The spring drive of a 10 kV switch sits between a steel wall and a removable front plate. We need the pillars that hold the two apart. In each drive, two of the three also stop the cranks at the ends of their 120° travel.

Wall and plate are 52 mm apart. The plate is 6 mm thick and held by M6 x 16 screws from the front. The cranks run from 10 to 20 mm off the wall. Each has a curved slot round its pillar, 30 mm from its shaft, with room for 17 mm.

At a stop, the spring pushes with 1,080 N on a 30 mm arm, and a hand adds 110 N on a 350 mm lever: 1,080 x 30 / 30 + 110 x 350 / 30 = 2.4 kN. Indoors, some condensation. Two drives per substation, 1,200 pillars a year.

A plain round pillar serves as spacer and stop alike, so one pattern covers all six places. It is parted off 16 mm bright S235 bar at 52 mm and welded to the wall. The plate stays removable, so the front end is tapped M6.

The stop load acts 15 mm from the wall. Even if the plate gave no support, the bending stress at the weld would be 2,400 x 15 / 402 = 90 MPa. A 12 mm pillar would see 212 MPa, too near S235's yield of 235 for a part that is struck at every operation.

The tapping hole is 16 mm deep and so ends 36 mm from the wall. The crank strikes solid metal, not a threaded tube. The thread is 12 mm deep, and the screw uses 10 of it after passing the plate.

Pillar and wall are zinc plated together after welding, against condensation, with the thread masked.

The model, in CadQuery:

```python
"""Drive pillar."""

import cadquery as cq

DRIVE_PLATE_Y = (-58, -52)
PILLAR_D = 16

length = -DRIVE_PLATE_Y[1]

result = (
    cq.Workplane("XY")
    .circle(PILLAR_D / 2)
    .extrude(length)
    .faces(">Z")
    .workplane()
    .cboreHole(5, 6, 12, depth=16)
)
```
